- Lower frame of a small scissor lift that carries an optical bench; 150 a year.
- Datum: the bench's top, z = 0; x forward from the rear position of the sliding pivots.
- Bench: M4 threads at x 36, 121 and 166, y ±28.5.
- The scissor's arms run outside, from y ±42. Fixed pivots: 8 mm shoulder screws with M5 × 7 threads, at x 180, z 28. Sliding pivots: rollers of 10.02 diameter, from x 0 to 63.4, z 28.
- Between the walls: a crosshead 65.6 wide that slides with the rollers, and two upright plates 65 wide and 10 thick, middles at x −21 and 85, with M4 threads in their feet at y ±26.
- Shut, the lift's upper frame comes down to z = 52.
- Load: 200 N, which puts about 820 N along the screw.

Both pairs of pivots must be parallel and at one height, or the scissor binds. So the base is a single channel milled from 6061 aluminium, with slots and pivot holes cut through both walls.

It is 82 mm wide outside and 66 inside, which leaves the crosshead 0.2 mm on each side. The 8 mm walls hold the whole of the M5 thread and give the rollers a broad track. Each slot is 10.06 high, 0.04 over the roller, and 73.4 long, the travel plus one roller.

The floor is 6 mm thick. Six screws go down through it into the bench. The upright plates are held from below by countersunk screws, so that the underside lies flat.

The walls end at z = 42, 14 above the pivots' line. That leaves 10 mm under the upper frame when the lift is shut.

The model, in CadQuery:

```python
"""Lift base. The origin here lies 280 above the bench's top, and 4 behind the rear position of the sliding pivots."""

from math import sqrt
import cadquery as cq

CLEAR = {3: 3.4, 4: 4.5, 5: 5.5, 6: 6.6, 8: 9, 10: 11, 12: 13.5}
END_T = 10
LIFT = 100
ARM_SPAN = 180
ARM_RISE = 44
PIVOT_X = 184
PIVOT_Z = -208
LIFT_HALF = 41
SLOT_X, LOW_Z = PIVOT_X - ARM_SPAN, PIVOT_Z - ARM_RISE
SLOT_L = ARM_SPAN - sqrt(ARM_SPAN**2 + ARM_RISE**2 - (ARM_RISE + LIFT) ** 2)
BUSH_D = 10
LIFT_X = (-22, 206)
LIFT_FLOOR = -274
LIFT_INNER = 33
LIFT_MOTOR_X = 94
LIFT_HOLE_Y = 26
LIFT_PLATE_HOLES = [
    (x, y) for x in (LIFT_X[0] + END_T / 2, LIFT_MOTOR_X - END_T / 2) for y in (-LIFT_HOLE_Y, LIFT_HOLE_Y)
]
BENCH_HALF = 32.5
BENCH_Z = (-336, -280)
BENCH_WALL = 8
BENCH_Y = BENCH_HALF - BENCH_WALL / 2
BENCH_HOLES = [(x, y) for x in (40, 125, 170) for y in (-BENCH_Y, BENCH_Y)]


def lift_channel(x, inner, bottom, floor, top, pivot_z):
    """A channel with a fixed pivot at the front of each wall and a slot at the rear."""
    length, middle = x[1] - x[0], (x[0] + x[1]) / 2
    trough = cq.Workplane("XY", origin=(middle, 0, floor)).box(
        length, 2 * inner, top - floor, centered=(True, True, False)
    )
    slot = (
        cq.Workplane("XZ", origin=(SLOT_X + SLOT_L / 2, 0, pivot_z))
        .slot2D(SLOT_L + BUSH_D + 0.06, BUSH_D + 0.06)
        .extrude(LIFT_HALF, both=True)
    )
    pivot = cq.Workplane("XZ", origin=(PIVOT_X, 0, pivot_z)).circle(5 / 2).extrude(LIFT_HALF, both=True)
    return (
        cq.Workplane("XY", origin=(middle, 0, bottom))
        .box(length, 2 * LIFT_HALF, top - bottom, centered=(True, True, False))
        .cut(trough)
        .cut(slot)
        .cut(pivot)
    )


base = (
    lift_channel(LIFT_X, LIFT_INNER, BENCH_Z[1], LIFT_FLOOR, LOW_Z + 14, LOW_Z)
    .faces("<Z")
    .workplane(origin=(0, 0, 0))
    .pushPoints(LIFT_PLATE_HOLES)
    .cskHole(CLEAR[4], 2.24 * 4 + 0.2, 90)
    .faces("<Z")
    .workplane(origin=(0, 0, 0))
    .pushPoints(BENCH_HOLES)
    .hole(CLEAR[4])
)

result = base
```
